Each ear of a reception robot holds a loudspeaker, which needs a closed chamber behind it. The chamber is put in from inside the head, before the head is closed.

Along the ear's axis, from the head's centre outward, in mm:
- Opening in the head: 84 across. The wall's inner face is a ball of radius 85.5.
- Ribs inside the head end at 70.2 and can back a flange. A thin rib, 8 above the axis at front and rear, can stop the part turning.
- Speaker: flange 52 × 52 with its back at 75.4, four holes on a square of 42, 32 deep behind the flange. Its screws also hold the outer ear ring and reach in to 66.6.
- Gasket: foam, 83.6 across, under the ear ring. It presses on the front of the speaker's flange at 76.2, and can seal a rim at the same height.
- The lead passes with its plug, through a grommet for an 8 mm hole in a 2 mm wall.
- Stay further out than 30, to leave room for the leads between the ears.
- 6,000 a year.

A deep round cup with posts is an easy moulding, so it is made in ABS with 2 mm walls, drawn along the ear's axis.

The body is 76 mm across and its floor starts at 39 mm. The inside of the floor is at 41, which leaves 2.4 mm behind the speaker's magnet. The grommet's hole is in that floor, 28 mm below the axis and clear of the magnet.

A flange of 91 mm is wider than the head's opening. Its front follows the ball of 85.5 mm, and the ribs back it with 0.3 mm of play until the screws clamp the head's wall between cup and ear ring. A spigot of 83.6 mm centres it in the opening, and ends at 76.2 mm, level with the front of the speaker's flange, so that the gasket seals both. At the spigot's foot the flange is 3.8 mm thick, nearly twice the walls. It cools slowly and may sink there, but nothing shows or seals at that place. Two notches, 1.6 mm wide, fit over the thin ribs and keep the cup from turning.

Four posts end at 75.4 mm under the speaker's flange, with pilot holes 10 mm deep, just beyond the screws' tips. Below the pilots the posts are hollow, which avoids thick plastic at the floor.

CAD program (CadQuery, mm):

```python
"""Speaker cup. Closes the speaker from behind; its flange lies between the head's wall and ribs, and clamps that wall against the ear ring. z runs out along the ear's axis from the head's centre, and y is up."""

import math
import cadquery as cq

WALL = 2.5  # of the large shells
THIN = 2.0  # of the small mouldings
GAP = 0.2  # at seams between mouldings
BOSS_D = 6.2
PILOT_D = 2.3
HEAD_R = 88
EAR_HOLE_R = 42
SPEAKER_Z = 75.4
SPEAKER_PITCH = 42
SPEAKER_FLANGE = 0.8
SPEAKER_PILOT_L = 10
SPEAKER_SCREWS = [(x * SPEAKER_PITCH / 2, y * SPEAKER_PITCH / 2) for x in (-1, 1) for y in (-1, 1)]
CUP_Z, CUP_FLANGE_Z, CUP_R, CUP_FLANGE_R = 39, 70.5, 38, 45.5
CUP_LEAD_R, CUP_HOLE_D = 28, 8  # the speaker's lead passes with its plug
CUP_KEY_Z = 8
CUP_KEY_W = 1.6


def tan(degrees):
    return math.tan(math.radians(degrees))


def on_ball(radius, across):
    """Height of a ball's surface at that distance from its axis."""
    return math.sqrt(radius ** 2 - across ** 2)


def posts(tip, root, d, draft=0.6):
    """Drafted bosses or core pins along z at the speaker's screws, d across at their tips."""
    long = abs(root - tip)
    cone = cq.Solid.makeCone(d / 2, d / 2 + long * tan(draft), long, cq.Vector(0, 0, tip), cq.Vector(0, 0, root - tip))
    return cq.Workplane("XY").pushPoints(SPEAKER_SCREWS).eachpoint(lambda loc: cone.moved(loc), True)


def seat(r):
    return (r, on_ball(HEAD_R - WALL, r))


spigot, top, floor = EAR_HOLE_R - GAP, SPEAKER_Z + SPEAKER_FLANGE, CUP_Z + THIN

cup = (
    cq.Workplane("XZ")
    .moveTo(0, CUP_Z)
    .lineTo(CUP_R - 1, CUP_Z)
    .lineTo(CUP_R, CUP_FLANGE_Z)
    .lineTo(CUP_FLANGE_R, CUP_FLANGE_Z)
    .lineTo(*seat(CUP_FLANGE_R))
    .threePointArc(seat(44), seat(spigot))
    .lineTo(spigot - 0.1, top)
    .lineTo(spigot - 1.7, top)
    .lineTo(spigot - 1.9, CUP_FLANGE_Z + THIN)
    .lineTo(CUP_R - THIN, CUP_FLANGE_Z + THIN)
    .lineTo(CUP_R - THIN - 1, floor)
    .lineTo(0, floor)
    .close()
    .revolve(360, (0, 0, 0), (0, 1, 0))
)
cup = (
    cup.union(posts(SPEAKER_Z, floor - 1, BOSS_D + 0.6))
    .cut(posts(SPEAKER_Z - SPEAKER_PILOT_L, SPEAKER_Z + 1, PILOT_D - 0.1))
    .cut(posts(SPEAKER_Z - SPEAKER_PILOT_L - 1.5, CUP_Z - 1, 3.8))
)

lead_hole = cq.Workplane("XY", origin=(0, -CUP_LEAD_R, CUP_Z)).circle(CUP_HOLE_D / 2).extrude(3)
notches = (  # for the keys
    cq.Workplane("XY", origin=(0, 0, CUP_FLANGE_Z))
    .pushPoints([(side * (on_ball(EAR_HOLE_R + 0.6, CUP_KEY_Z) + 3), CUP_KEY_Z) for side in (-1, 1)])
    .rect(6, CUP_KEY_W)
    .extrude(6)
)

result = cup.cut(lead_hole).cut(notches)
```
